- 2 million a year, clear, for pH 1 to 9 and 70% ethanol.
- Holds 15 mL above and between two filter panels; 100 to 300 µL must stay when flow ends. Marks at 250, 500, 1,000 and 1,500 µL.
- Heights from the tube's tip: rim at 114.5, 29.7 outside; bore 27.8, chamfered 0.3 at the rim, narrowing to 25.8 at 46; filtrate up to 40.7.
- Panels, PS medical plates: lower edge of working membrane at 54.5, skins 2.7 apart there, each leaning out 3°. Plate 19 × 28, reaching 3.2 below that edge; a 1.2 step lies 2.3 behind the skin, the back 4.7 behind. Membrane 18.5 × 26, its outer 1.2 bent back 0.8.
- Cap: foam liner presses on top; 30.1 free inside. It also closes on the bare rim, at most 5 lower.
- Loads: 1,160 N hanging on the rim; 14 bar, 500 N outward a panel.
- Displaced air must return from tube to reservoir, with no sample escaping at 12 mL and 35°.

Two panels must be sealed in against 500 N each, without glue near the sample. I mould the body round them in medical polystyrene, which fuses to the plates; it has to be a tough grade. The body locks 1.2 mm over each plate's step, inside a raised collar, and 3.5 mm side walls tie the two panels together.

A flange hangs it on the rim. At 4.5 mm thick it stays within the cap's 5 mm. Its R0.5 root is still the most stressed place, with the vent hole's edge.

Under the working membranes a dished pocket, floor at 47.7, keeps about 285 µL upright. In a 35° rotor it keeps about 195 with a panel facing straight outward, and about 110 with the panel 10° off; a pocket 1 mm shallower would keep only about 75 there, 25 short. Turned wrongly it still falls short of 100, at worst with about 45, and nothing keys it. So the instructions have the user mark the closed cap over the middle of a panel and set that mark outward in the rotor, within 10°.

Air rises through a 1 mm hole in the flange and runs half way round in a groove before it enters the reservoir. However the body is turned at 35°, part of that groove lies above a 12 mL sample.

The part in build123d (millimetres):

```python
"""Insert body."""

from math import radians, tan
from build123d import *

tube_h, rim_d, rim_bore = 114.5, 29.7, 27.8
rim_chamfer = 0.3  # lead-in, and room for the flange's root
tick_w, tick_depth = 0.5, 0.12
flange_t, insert_play = 4.5, 0.2  # the flange hangs the spin load on the tube's rim, and is the grip
mouth_z, mouth_r = tube_h + flange_t, rim_bore / 2 - insert_play
bowl_r, shoulder_z, shoulder_angle, step_h = 13.1, 81, 22, 1.5
chamber_r, foot_r, edge_r = 12.9, 12.6, 0.5
foot_z, foot_rise, foot_round = 45, 2.5, 5.5  # the pocket's floor follows the foot: 1 higher, it keeps too little in an angle rotor
collar_w, collar_h, collar_below = 22.4, 34, 6.5
collar_top_r, collar_foot_r, collar_edge_r = 3, 5.5, 2
insert_marks = {250: 53.8, 500: 58.6, 1000: 66.4, 1500: 72.8}  # the level of so many microlitres
mark_from, mark_arc = 5, 20  # the ticks run out at the flats
wall, mouth_wall, flat_wall = 1.5, 1.8, 2.4
frame_wall, floor_wall, slot_round = 3.5, 2.7, 1.1  # the frame round the panels bears the spin pressure
stop_z, stop_gap, lean = 54.5, 2.7, 3  # the dead stop keeps 285 microlitres upright, 195 in a 35 degree rotor with a panel facing straight outward, 110 with it 10 degrees off: its level, the slot's width there; each panel's lean
pocket_draft, pocket_round = 0.8, 3
vent_w, vent_r, vent_arc, vent_drop = 1, 13.4, 180, 3
grooves = 16
groove_pitch = 1
groove_w = 0.5
field_h = 23
field_w = (grooves - 1) * groove_pitch + groove_w
membrane_t, membrane_corner = 0.2, 2
seal_land, lap_w, lap_t = 1.5, 1.2, 0.8  # the heat seal bends the membrane's margin back, and the body covers it
plate_w, plate_h, plate_below, plate_corner = 19, 28, 3.2, 2.5  # its edge lies inside the collar
panel_t = 4.7  # solid, so that it stays flat under the spin pressure and spares the frame
step_w, step_z, panel_draft = 1.2, 2.3, 5  # the collar locks over this step
ridge_w, ridge_h = 0.5, 0.3  # melt ridge on the step
panel = Plane((0, -stop_gap / 2, stop_z), x_dir=(1, 0, 0), z_dir=(0, -1, -tan(radians(lean))))
panel_places = [Rot(0, 0, turn) * panel.location for turn in (0, 180)]


def ticks(levels, low, high):
    """The sections of a scale's ticks, in a wall that runs from low to high (radius, height)."""
    slope = (high[0] - low[0]) / (high[1] - low[1])
    with BuildSketch() as scale_ticks, Locations([(low[0] + slope * (z - low[1]) - tick_depth, z) for z in levels]):
        Rectangle(1, tick_w, align=(Align.MIN, Align.CENTER))
    return scale_ticks.sketch


def slot_half(z):
    """From the middle of the chamber to a membrane's skin, at that height."""
    return stop_gap / 2 + (z - stop_z) * tan(radians(lean))


def vessel(side, bottom_z, bottom_round, flats, knee_round, edge_round):
    """A round vessel with a dished bottom, flattened to a wedge below its shoulder. side: (radius, height); flats: (half width, height)."""
    knee_flat, knee = flats[-1]
    right = [*flats, (rim_d / 2, knee + (rim_d / 2 - knee_flat) * tan(radians(shoulder_angle))), (rim_d / 2, mouth_z)]
    with BuildPart() as form:
        with BuildSketch(Plane.XZ) as half:
            with BuildLine():
                line = Polyline(*side, (0, mouth_z), (0, bottom_z))
                TangentArc(line @ 1, line @ 0, tangent=(1, 0))
            make_face()
            fillet(half.vertices().sort_by(Axis.Y)[1], bottom_round)
            fillet(half.vertices().sort_by(Axis.Y)[3:5], 2)
        revolve(axis=Axis.Z)
        with BuildSketch(Plane.YZ) as wedge:
            Polygon(*right, *[(-y, z) for y, z in reversed(right)], align=None)
            fillet(wedge.vertices().filter_by_position(Axis.Y, knee, knee), knee_round)
        extrude(amount=rim_d, both=True, mode=Mode.INTERSECT)
        planes = form.faces().filter_by(GeomType.PLANE).sort_by(Axis.Z)[:-1]
        fillet(planes.edges().filter_by(GeomType.LINE, reverse=True), edge_round)
    return form.part


def insert_room():
    """Reservoir, filter chamber and, under the membranes, the pocket that keeps the concentrate."""
    floor_z, knee = foot_z + floor_wall, shoulder_z + wall
    side = [(foot_r - frame_wall, floor_z + 0.5), (chamber_r - frame_wall, knee), (bowl_r - wall, knee + 6), (mouth_r - mouth_wall, mouth_z)]
    sill = stop_z - 1
    flats = [(slot_half(sill) - (sill - foot_z) * tan(radians(pocket_draft)), foot_z), (slot_half(sill), sill), (slot_half(knee), knee)]
    return vessel(side, floor_z, pocket_round, flats, 2.5, slot_round)


def vent():
    """Air that the filtrate displaces rises through a hole in the flange, and runs half way round it in a groove under the liner.
    However the insert is turned in an angle rotor, a part of this groove lies above the sample."""
    with BuildPart() as duct:
        with BuildSketch(Plane.XY.offset(mouth_z)):
            SlotArc(Edge.make_circle(vent_r, end_angle=vent_arc, start_angle=0), vent_w)
        extrude(amount=-vent_w, taper=2)
        with BuildSketch(Plane.XY.offset(mouth_z)), Locations((vent_r - vent_w, 0)):  # into the reservoir
            SlotCenterToCenter(2 * vent_w, vent_w)
        extrude(amount=-vent_w, taper=2)
        with BuildSketch(Plane.XY.offset(mouth_z)), PolarLocations(mouth_r, 1, vent_arc):  # down to the tube
            Circle(vent_w / 2)
        extrude(amount=-flange_t - vent_drop, taper=0.6)
    return duct.part


def membrane_bed(depth):
    """What the membrane lies on: a flat field whose margin slopes back."""
    with BuildPart() as bed:
        for z, inset in ((0, lap_w), (lap_t, 0), (lap_t + depth, 0)):
            with BuildSketch(Plane.XY.offset(z)), Locations((0, field_h / 2)):
                RectangleRounded(field_w + 2 * (seal_land - inset), field_h + 2 * (seal_land - inset), membrane_corner - inset)
        loft(ruled=True)
    return bed.part


def plate_outline(inset=0):
    with BuildSketch() as outline, Locations((0, plate_h / 2 - plate_below)):
        RectangleRounded(plate_w - 2 * inset, plate_h - 2 * inset, plate_corner - inset)
    return outline.sketch


def plain_plate():
    """The plate without grooves and drains. The ridge on its step melts in the body's shot and seals the joint."""
    with BuildPart() as plate:
        with Locations((0, 0, membrane_t)):
            add(membrane_bed(membrane_t))
        with BuildSketch(Plane.XY.offset(membrane_t + lap_t)):
            add(plate_outline())
        extrude(amount=step_z - membrane_t - lap_t, taper=1)
        with BuildSketch(Plane.XY.offset(step_z)):
            add(plate_outline(step_w))
        extrude(amount=panel_t - step_z, taper=panel_draft)
        with BuildSketch(Plane.XZ.offset(-field_h / 2)), Locations(((plate_w - step_w) / 2, step_z)):
            Polygon((-ridge_w / 2, 0), (0, -ridge_h), (ridge_w / 2, 0), (0, ridge_h), align=None)
        sweep(path=Pos(0, 0, step_z) * plate_outline(step_w / 2).wire())
    return plate.part


def collar():
    """The body's raised frame round a plate."""
    with BuildPart() as frame:
        with BuildSketch(Plane.XY.offset(wall)) as outline:
            with Locations((0, collar_h / 2 - collar_below)):
                Rectangle(collar_w, collar_h)
            fillet(outline.vertices().group_by(Axis.Y)[0], collar_foot_r)
            fillet(outline.vertices().group_by(Axis.Y)[-1], collar_top_r)
        extrude(amount=panel_t - wall, taper=panel_draft)
        fillet(frame.edges().group_by(Axis.Z)[-1], collar_edge_r)
    return frame.part


def insert_form():
    """The insert from outside, with its panels."""
    side = [(foot_r, foot_z + foot_rise), (chamber_r, shoulder_z), (bowl_r, shoulder_z + step_h), (mouth_r, mouth_z)]
    with BuildPart() as form:
        add(vessel(side, foot_z, foot_round, [(slot_half(z) + flat_wall, z) for z in (foot_z - 1, shoulder_z)], 1, edge_r))
        with BuildSketch(Plane.XY.offset(tube_h)):  # flange
            Circle(rim_d / 2)
        extrude(amount=flange_t, taper=-0.6)
        fillet(form.edges().filter_by_position(Axis.Z, tube_h, tube_h).sort_by(SortBy.LENGTH)[0], insert_play + rim_chamfer)
        with Locations(panel_places):
            add(collar())
    return form.part


with BuildPart() as body:
    add(insert_form())
    add([insert_room(), vent()], mode=Mode.SUBTRACT)
    with Locations(panel_places):  # the body is moulded round both panels
        add([membrane_bed(membrane_t), plain_plate()], mode=Mode.SUBTRACT)
    for azimuth in (mark_from, -mark_from - mark_arc):  # concentrate scale
        with BuildSketch(Plane.XZ.rotated((0, 0, azimuth))):
            add(ticks(insert_marks.values(), (foot_r, foot_z + foot_rise), (chamber_r, shoulder_z)))
        revolve(axis=Axis.Z, revolution_arc=mark_arc, mode=Mode.SUBTRACT)

result = body.part
```
